- Rocks a link in a toy robot's limb drive by 2 mm each way, about once a second.
- Datum: z = 0 at the end of a gear hub on the same shaft, which this part butts on.
- Shaft: 2 mm steel, knurled, ends at z = 6.0.
- The gearbox wall gives a bearing from z 0.1 to 4.8, where its front face is. Its bore has draft: 4.67 mm at the back, 4.57 mm at the front face.
- The link's slot is 3.25 mm wide, at z 9.4 to 11.3. Another slider moves just beyond, from z = 11.5.
- A third slider passes 5.3 mm from the axis at z 7.4 to 9.2.
- The link pushes with up to 8.4 N before an overload catch lets go.
- Greased; 200,000 a year.

One acetal moulding can be hub, bearing journal, disc and pin. The hub, 4.3 to 4.4 mm across, runs directly in the gearbox wall, so the bearing sits close behind the load instead of deep inside the box.

The disc is 2 mm thick and 3.7 mm in radius. It turns 0.3 mm in front of the wall and well clear of the slider beside it. The pin is 3 mm thick, 2 mm off centre, and ends at z = 11.2, 0.1 mm short of the link's far face and 0.3 mm short of the next slider. The link's force acts 3.25 mm in front of the disc: 8.4 × 3.25 / 2.65 = 10 MPa at the pin's root, which is easy for acetal.

With so small a throw the pin stands partly over the shaft. A through bore would cut away its root, so the bore is blind and leaves a 0.9 mm floor. It is 6.2 mm deep and 1.95 mm wide, a press fit on the knurl. The mould parts on the disc's rim.

The part in FreeCAD (millimetres):

```python
"""Shuffle crank."""

import math

import FreeCAD as App
import Part
from FreeCAD import Vector

RIB_DRAFT = 0.6
LEAD_IN = 0.3
PRESS_D = 1.95
CRANK_Y = (-10.5, -12.5)
LINK_Y = (-14.8, -16.7)
CRANK_HUB_R, CRANK_HUB_Y, CRANK_RIM, CRANK_FLOOR = 2.2, -5.4, 1.7, 0.9
PEG_D = 3
SHUFFLE_THROW = 2


def slope(degrees):
    return math.tan(math.radians(degrees))


def bore(length, d=PRESS_D):
    """The cutter of a blind bore along z for a 2 mm shaft, with a lead-in at the open end."""
    r = d / 2
    lead_in = Part.makeCone(r + LEAD_IN, r, LEAD_IN)
    return lead_in.fuse(Part.makeCylinder(r, length - LEAD_IN, Vector(0, 0, LEAD_IN)))


throw = SHUFFLE_THROW
pin_end = LINK_Y[1] + 0.1

back, front, end = (CRANK_HUB_Y - y for y in (*CRANK_Y, pin_end))
hub = Part.makeCone(CRANK_HUB_R - 0.05, CRANK_HUB_R, back)
disc = Part.makeCylinder(throw + CRANK_RIM, front - back, Vector(0, 0, back))

peg = Part.makeCone(PEG_D / 2, PEG_D / 2 - (end - front) * slope(RIB_DRAFT), end - front, Vector(throw, 0, front))
peg = peg.makeChamfer(LEAD_IN, [e for e in peg.Edges if abs(e.CenterOfMass.z - end) < 1e-4])

piece = hub.multiFuse([disc, peg]).removeSplitter()
piece = piece.cut(bore(front - CRANK_FLOOR)).removeSplitter()

result = piece
Part.show(result)
```
